- Backbone of a pipette controller's head: joins nose, grip, cell, board and speed wheel.
- Datum: nose axis; x backward, z up, mm. The grip's rim follows the band's underside, a 420-radius sphere with its crest at z −3.
- Grip: ledges at x 36, outward from y ±6.4, lower faces 1.75 under the sphere. Bosses of 4.4 diameter lie along y at (x 49, z −10) and (86, −16.1), between shoulders 3.36 apart.
- Collar below: holes at y ±12.5; its 14.6 hub and hose barb (to x 10) pass through. The barb's 4 mm hose runs back and goes down into the grip near x 57.
- Cell: 41.5 × 30 × 6. Its pouch, 37.5 long, is centred at x 80; the protection board takes the 4 behind it.
- Board: top at z −22.5, holes at x 108.5, y ±6.5. The cell's plug meets it from above at x 113.
- Wheel: 18.4 across, axis x 127.2, turns 220°.
- Cover hooks: x 0, y ±19.9 and x 36, y ±15.1. Sliding lid's hooks: x 107, y ±12.7. The lid slides 5 back; its two spring fingers, with inner faces at y ±6 and rear ends at x 53, ride over detents.
- Load: 20 N up the nose.
- Spills, 70% ethanol, 10 to 40 °C.
- 20,000 yearly.

With 20 N acting 36 mm ahead of the grip's ledges, the band is a cantilever first and a tray second. It is moulded in ABS, with a 2 mm rim and a 1.6 mm floor.

Two keels run back from x 12 to 60, at least 1.2 mm thick and 10.5 mm high from the underside. If they alone carried the bending, the stress would be 20 × 36 / (2 × 1.2 × 10.5²/6) = 16 MPa, which ABS stands.

Two claws reach 2.2 mm under the ledges. With the rear boss as the other support they hold 20 × 86/50 = 34 N, or 17 N each. The floor is open above each claw, so the mould's halves form it without a slide. The opening's front, rear and outer sides lean 4°, each moving out by 0.24 mm from the claw to the floor's top. If they were upright, the halves would rub and soon flash there. Two lugs, 3.2 mm thick with 4.55 mm bores, slip over the bosses. Their bores lie across the mould's draw and need side cores.

The wheel turns in a well that is open at the tail, so spills run out. Ribs stand 0.5 mm off the cell's long sides.

The part in build123d (millimetres):

```python
"""Band."""

from functools import cache
from math import asin, cos, degrees, pi, radians, sin, sqrt, tan
from build123d import *

DRAFT = 0.6
LEAN = tan(radians(DRAFT))
SHUT_OFF = tan(radians(4))  # the lean of windows in which the mould's halves shut on each other
PILOT = 1.8
BOSS = 5
DECK_R = 420
DECK_Z = -3
RING_R, OVAL_L, OVAL_W, OVAL_FULL = 23, 67.5, 20, 0.4  # the band's plan: a ring and an oval
BAND_H, BAND_WALL, FLOOR = 8, 2, 1.6
LID_SLIDE = 5
DETENT_X = 53
DETENT = 0.5
COVER_HOOKS = (0, 36)
LID_HOOKS = (107,)
HOOK_W = 5
HOOK_T = 0.9
COVER_CATCH = 3
LID_CATCH = 4.8
KEEL_Y, KEEL_H, CLAW_X, CLAW_L, CLAW_Y, CLAW_DROP = (4.4, 5.6), 10.5, 36, 8, (4, 6.2, 8.6), 1.8
COLLAR_SCREWS = [(0, -12.5), (0, 12.5)]
LUGS, LUG_T, LUG_R, LUG_BORE = [(49, -10), (86, -16.1)], 3.2, 3.5, 4.55  # the band's lugs sit on the bosses of the upper two shell screws
BOARD_Z, BOARD_T, BOARD_SCREWS = -23.7, 1.2, [(108.5, -6.5), (108.5, 6.5)]
BOARD_EDGE = [(80, 12), (103, 10.8), (111, 9.3), (121, 4.4), (133.1, 1.7)]
CELL_PLUG_X = 113
WHEEL_X = 127.2
WHEEL_R = 9.2
WELL_Z, JOURNAL, STOP_Z, STOP_ANGLE, WHEEL_TURN = (0.3, 1.2), (4.8, 6.4), (2.8, 3.9), 12, 110  # the band carries and stops the wheel
WHEEL_SEAT = Pos(WHEEL_X, 0, BOARD_Z + BOARD_T)
CELL_X = 80
CELL = (41.5, 30, 6)


def deck_z(x, y=0, h=0):
    return DECK_Z - DECK_R + sqrt((DECK_R + h) ** 2 - x * x - y * y)


def deck(h=0):
    """All that lies under the level h above the band's underside."""
    return Pos(0, 0, DECK_Z - DECK_R) * Rot(90, 0, 0) * Solid.make_sphere(DECK_R + h)


def block(x0, x1, y0, y1, z0, z1):
    return Solid.make_box(x1 - x0, y1 - y0, z1 - z0, Plane((x0, y0, z0)))


def pin(radius, start, way, length, lean=0):
    """A round pin that grows by lean along its way."""
    plane = Plane(start, z_dir=way)
    return Solid.make_cone(radius, radius + lean * length, length, plane) if lean else Solid.make_cylinder(radius, length, plane)


def pilot(start, way, depth):
    return pin(PILOT / 2, start, way, depth, -LEAN)


def sector(r0, r1, z0, z1, half):
    """Part of a ring, reaching the angle half to each side of +x."""
    return Rot(0, 0, -half) * Solid.revolve(Face(Wire.make_polygon([(r0, 0, z0), (r1, 0, z0), (r1, 0, z1), (r0, 0, z1)])), 2 * half, Axis.Z)


def on_deck(x, h):
    """The frame that lies on the level h at x."""
    return Pos(x, 0, deck_z(x, 0, h)) * Rot(0, degrees(asin(x / DECK_R)), 0)


CELL_SEAT, CLAW = on_deck(CELL_X, FLOOR + 0.1), on_deck(CLAW_X, -CLAW_DROP)


def drafted(x0, x1, y0, y1, z0, z1, lean=LEAN):
    """A block with these sizes at z0 that grows toward z1."""
    ends = ((z0, 0), (z1, lean * abs(z1 - z0)))
    return Solid.make_loft([Wire.make_polygon([(x0 - g, y0 - g, z), (x1 + g, y0 - g, z), (x1 + g, y1 + g, z), (x0 - g, y1 + g, z)]) for z, g in ends], True)


def both(solids):
    return [side for s in solids for side in (s, s.mirror(Plane.XZ))]


def oval(t, inset):
    return OVAL_L - (OVAL_L - inset) * cos(t), (OVAL_W - inset) * sin(t) * sqrt(1 + OVAL_FULL * cos(t) ** 2)


def fullness(x):
    """The square of the oval's width at x, as a share of its greatest."""
    s = x / OVAL_L - 1
    return (1 - s * s) * (1 + OVAL_FULL * s * s)


@cache
def keyhole(inset, lean):
    """The band's plan as a tall prism that narrows upward by lean."""
    with BuildPart() as prism:
        for z in (-30, 25):
            with BuildSketch(Plane.XY.offset(z)) as plan:
                with BuildLine():
                    Spline([oval(k * pi / 16, inset + z * lean) for k in range(32)], periodic=True)
                make_face()
                Circle(RING_R - inset - z * lean)
                fillet(plan.vertices().filter_by(lambda v: abs(v.Y) > 1), 7 + inset)
        loft(ruled=True)
    return prism.part


def hook_place(x):
    """y of a hook's outer face and z of its catch."""
    slide, high = (LID_SLIDE, LID_CATCH) if x in LID_HOOKS else (0, COVER_CATCH)
    y = (OVAL_W * sqrt(min(fullness(x - HOOK_W / 2), fullness(x + HOOK_W / 2 + slide))) if x else RING_R - 0.15) - BAND_WALL - 1
    return y, deck_z(x, y, high)


def hook_window(x):
    y, z = hook_place(x)
    return drafted(x - HOOK_W / 2 - 0.2, x + HOOK_W / 2 + 0.2, y - (0.2 if x in LID_HOOKS else HOOK_T + 1.1), y + 5, z + 0.3, z - 6, SHUT_OFF)


def claw_window():
    """Leans on its front, rear and outer sides; the side along the claw's root is upright and spares the keel."""
    return drafted(CLAW_X - CLAW_L / 2, CLAW_X + CLAW_L / 2, CLAW_Y[0], CLAW_Y[2], -7.1, 0, SHUT_OFF) & CLAW * block(-9, 9, CLAW_Y[1], 12, 0, 9)


def claw():
    """Hooks under a shell's ledge, so that the grip's horn takes the pipette's push."""
    x0, x1 = CLAW_X - CLAW_L / 2, CLAW_X + CLAW_L / 2
    with BuildPart() as foot:
        with BuildSketch(Plane.XZ.offset(-CLAW_Y[2])):
            Polygon((x0, deck_z(x0, 0, -2.8)), (x1, deck_z(x1, 0, -3.7)), (x1, deck_z(x1, 0, 1)), (x0, deck_z(x0, 0, 1)), align=None)
        extrude(amount=CLAW_Y[2] - CLAW_Y[0])
        add(claw_window(), mode=Mode.SUBTRACT)
        chamfer(foot.edges().group_by(Axis.Y)[-1].sort_by(Axis.Z)[-1], 0.4)
    return foot.part


def wheel_well(z):
    """Open to the top for the wheel, and to the tail for the thumb and for spills."""
    return WHEEL_SEAT * (pin(WHEEL_R + 0.3, (0, 0, z), (0, 0, 1), 12, LEAN) + drafted(1.2, 12, -12, 12, z, z + 12))


def board_plan(gap):
    with BuildSketch() as plan:
        Polygon(*[(x, -y) for x, y in BOARD_EDGE], *BOARD_EDGE[::-1], align=None)
        if gap:
            offset(amount=gap)
    return plan.sketch.face()


def board_room():
    """For the board's tongue, under the wheel's well."""
    return Solid.extrude(Pos(0, 0, BOARD_Z + BOARD_T + WELL_Z[0]) * board_plan(0.35), (0, 0, -4)) & WHEEL_SEAT * block(-4, 9, -9, 9, -9, 9)


hooks, plug_x = COVER_HOOKS + LID_HOOKS, CELL_PLUG_X + 0.5
with BuildPart() as openings:  # for the collar's port, the hose and the hooks
    with BuildSketch(Plane.XY.offset(-26)):
        Circle(7.8)
        for x, long in ((8, 12), (57.5, 11)):
            with Locations((x, 0)):
                RectangleRounded(long, 6.6, 2)
    extrude(amount=27)
    add(both([claw_window(), *(hook_window(x) for x in hooks)]))
with BuildPart() as detent:
    with BuildSketch(Plane.XY.offset(deck_z(DETENT_X, 0, 1))):
        with Locations((DETENT_X + 0.65, KEEL_Y[1] + 0.4 + DETENT)):
            Polygon((0, 0), (-1.45, -1.2), (1.45, -1.2), align=None)
    extrude(amount=3)
keel = drafted(12, CELL_X - 19.5, *KEEL_Y, 8, -8) & deck(KEEL_H)  # carries the pipette's push to claws and lugs
with BuildPart() as room:
    add(keyhole(BAND_WALL, -LEAN))
    add([deck(FLOOR), *both([keel])], mode=Mode.SUBTRACT)
    fillet(room.faces().filter_by(GeomType.SPHERE).sort_by(SortBy.AREA)[-1].edges(), FLOOR / 2)  # roots of the rim and the keels
    add(openings.part & keyhole(BAND_WALL - 0.1, LEAN))
    add(both(block(x - 2, x + 2, y + 0.15, y + 5, z, z + 1.5) for x in hooks for y, z in [hook_place(x)]), mode=Mode.SUBTRACT)
    side = CELL[1] / 2 + 0.5  # ribs round the cell
    bay = [(CELL_X - 20, 5, 11), (CELL_X - 10, side, OVAL_W), (CELL_X + 12, side, OVAL_W), (CELL_X + 23.5, -4, 4)]
    add(both(drafted(x, x + 1, y0, y1, deck_z(x, y0, 5), deck_z(x, y0, 1)) for x, y0, y1 in bay), mode=Mode.SUBTRACT)
    add(WHEEL_SEAT * pin(WHEEL_R + 1.3, (0, 0, -6), (0, 0, 1), 10, -LEAN), mode=Mode.SUBTRACT)
with BuildPart() as band:
    add(keyhole(0, 0.02) & deck(BAND_H))
    add(deck(), mode=Mode.SUBTRACT)
    fillet(band.faces().filter_by(GeomType.SPHERE).edges(), 0.7)
    add(room.part, mode=Mode.SUBTRACT)
    kerb = drafted(plug_x - 3.9, plug_x + 3.9, -5.6, 5.6, deck_z(plug_x, 0, 4.6), -22) - deck(FLOOR / 2)  # keeps spills off the cell's plug
    cup = WHEEL_SEAT * (pin(WHEEL_R + 1.3, (0, 0, WELL_Z[0]), (0, 0, 1), 4, LEAN) & block(-12, -1.5, -12, 12, 0, 5)) & deck(FLOOR - 0.4)
    add([*both([keel - deck(BAND_H - 1), claw(), detent.part]), kerb, cup, CELL_SEAT * block(-16, 16, -10, 10, -1, 0)])
    add([wheel_well(WELL_Z[1]), board_room(), drafted(plug_x - 2.7, plug_x + 2.7, -4.4, 4.4, -23, -12)], mode=Mode.SUBTRACT)
    add(WHEEL_SEAT * (pin(JOURNAL[1], (0, 0, WELL_Z[1]), (0, 0, 1), STOP_Z[1] - 0.1 - WELL_Z[1]) - sector(1, 8, *STOP_Z, WHEEL_TURN + STOP_ANGLE)))
    add([pin(BOSS / 2, (x, y, 4.5), (0, 0, -1), 7, LEAN) for x, y in COLLAR_SCREWS] + [pin(BOSS / 2, (x, y, BOARD_Z + BOARD_T), (0, 0, 1), 6.4, LEAN) for x, y in BOARD_SCREWS])
    for x, z in LUGS:
        add([drafted(x - LUG_R, x + LUG_R, -LUG_T / 2, LUG_T / 2, z, z + 8) & deck(FLOOR / 2), pin(LUG_R, (x, -LUG_T / 2, z), (0, 1, 0), LUG_T)])
    add([pilot((x, y, DECK_Z - 1), (0, 0, 1), 9) for x, y in COLLAR_SCREWS] + [pilot((x, y, BOARD_Z), (0, 0, 1), 10) for x, y in BOARD_SCREWS], mode=Mode.SUBTRACT)
    add([pin(LUG_BORE / 2, (x, -2, z), (0, 1, 0), 4) for x, z in LUGS] + [WHEEL_SEAT * pin(JOURNAL[0], (0, 0, STOP_Z[1]), (0, 0, -1), 8, -LEAN)], mode=Mode.SUBTRACT)

result = band.part
```
